A knife switch in a toy's battery holder needs its sprung side, and that side must also bring the current out to a wire. Please make it one piece.

Sizes are from the holder's middle, underside and front wall's inner face. The closed blade is 1 thick with faces at -3.2 and -2.2, between 8.4 and 10.4 up, and reaches 1.5 behind the wall. A fixed jaw backs the far face. The blade rises from below as it closes. Press it with about 1 N.

The floor has an opening from -2.95 to -0.85, running 2.5 back from the wall; above it, a partition stands at -0.6. Two 1.5 mm studs point down from the floor at -7.3 and -4.3, 1.8 behind the wall's face. Foam tape starts 4.1 behind it, and the deck is 2 below the underside.

A notch 5.5 wide at -7.3 leads forward under the wall to the wire. 0.53 A; 100,000 yearly.

It must conduct and stay springy, so it is 0.4 mm phosphor bronze, nickel plated, with the leaf along the strip's grain.

A flat base lies under the floor, with two 1.7 holes over the studs. From it a 3.6 wide tag runs forward under the wall to a 2 mm hole for the wire, 4.6 from the wall's inner face.

A 2 mm wide leaf turns up through the opening. Its stem stands 0.6 from the partition, which gives it room to bend away from the blade. From 6.3 up it leans 18° toward the blade and ends in a rounded nose at 9.7. The rising blade meets this ramp first and pushes the leaf aside by about 0.45. That gives 1.1 N. At the leaf's foot the stress is 1.1 x 9.9 / 0.053 = about 205 MPa, well within spring-temper bronze. A short lip above the nose turns away from the blade.

CAD program (CadQuery, mm):

```python
"""Switch terminal. It lies under the tray's floor. Its leaf, drawn unloaded, presses the blade's face on the fixed jaw with 1.1 N."""

import math
import cadquery as cq

BAY_Y = 7.3
STUD_HOLE = 1.7
STUD_BACK, STUD_YS = 1.8, (-BAY_Y, -4.3)
PLATE_T, PLATE_CORNER_R, PLATE_FILLET = 0.4, 1, 0.3
TAG_W = 3.6
TAG_HOLE = 2
TAG_REACH = 4.6
BLADE_T = 1
BLADE_Y = -2.7
LEAF_W, LEAF_PLAY, LEAF_PRELOAD, LEAF_BEND_R = 2, 0.25, 0.5, 0.8  # the sprung jaw, a leaf of the switch terminal
LEAF_KNEE_Z, LEAF_NOSE_Z, LEAF_RAMP, LEAF_LIP = 6.3, 9.7, 18, 1.2
LEAF_NOSE_Y = BLADE_Y + BLADE_T / 2 - LEAF_PRELOAD
LEAF_SLOPE = math.tan(math.radians(LEAF_RAMP))
LEAF_Y = LEAF_NOSE_Y + PLATE_T / 2 + (LEAF_NOSE_Z - LEAF_KNEE_Z) * LEAF_SLOPE  # the middle of its upright stem
LEAF_ROOT = LEAF_Y - PLATE_T / 2 - LEAF_BEND_R  # where its first bend begins


def rounded_plate(corners):
    """A plate under z = 0 from corners (x, y) or (x, y, radius)."""
    plate = cq.Workplane("XY").polyline([corner[:2] for corner in corners]).close().extrude(-PLATE_T)
    for x, y, radius in (corner for corner in corners if len(corner) == 3):
        plate = plate.edges(cq.selectors.NearestToPointSelector((x, y, -PLATE_T / 2))).fillet(radius)
    return plate


def switch_terminal_outline(leaf_end):
    """Tag, base and the leaf up to x = leaf_end, with x across the tray and y forward of its front wall's inner face."""
    left, right, tip = -BAY_Y - TAG_W / 2, -BAY_Y + TAG_W / 2, TAG_REACH + TAG_W / 2
    front, leaf_back, back = -LEAF_PLAY, -LEAF_PLAY - LEAF_W, LEAF_PLAY - 2 * STUD_BACK
    shoulder = STUD_YS[1] + STUD_BACK - 2 * LEAF_PLAY
    return [(left, back, PLATE_CORNER_R), (shoulder, back, PLATE_FILLET), (shoulder, leaf_back, PLATE_FILLET), (leaf_end, leaf_back), (leaf_end, front),
            (right, front, PLATE_FILLET), (right, tip, TAG_W / 2 - 0.01), (left, tip, TAG_W / 2 - 0.01)]


SWITCH_TERMINAL_HOLES = [(-BAY_Y, TAG_REACH, TAG_HOLE), *[(y, -STUD_BACK, STUD_HOLE) for y in STUD_YS]]


def leaf_path():
    """The middle of the leaf's thickness: out of the base, up its stem, along its ramp to the nose, and back at the lip."""
    nose = LEAF_NOSE_Y + PLATE_T / 2
    points = [(LEAF_ROOT - LEAF_PLAY, -PLATE_T / 2), (LEAF_Y, -PLATE_T / 2), (LEAF_Y, LEAF_KNEE_Z), (nose, LEAF_NOSE_Z),
              (nose + LEAF_LIP * LEAF_SLOPE, LEAF_NOSE_Z + LEAF_LIP)]
    middle = -LEAF_PLAY - LEAF_W / 2
    return cq.Wire.makePolygon([cq.Vector(x, middle, z) for x, z in points]).fillet(LEAF_BEND_R + PLATE_T / 2)


terminal = rounded_plate(switch_terminal_outline(LEAF_ROOT - LEAF_PLAY))
for x, y, diameter in SWITCH_TERMINAL_HOLES:
    terminal = terminal.pushPoints([(x, y)]).hole(diameter)

leaf_start = cq.Plane(origin=(LEAF_ROOT - LEAF_PLAY, -LEAF_PLAY - LEAF_W / 2, -PLATE_T / 2), xDir=(0, 1, 0), normal=(1, 0, 0))
leaf = cq.Workplane(leaf_start).rect(LEAF_W, PLATE_T).sweep(leaf_path())

result = terminal.union(leaf)
```
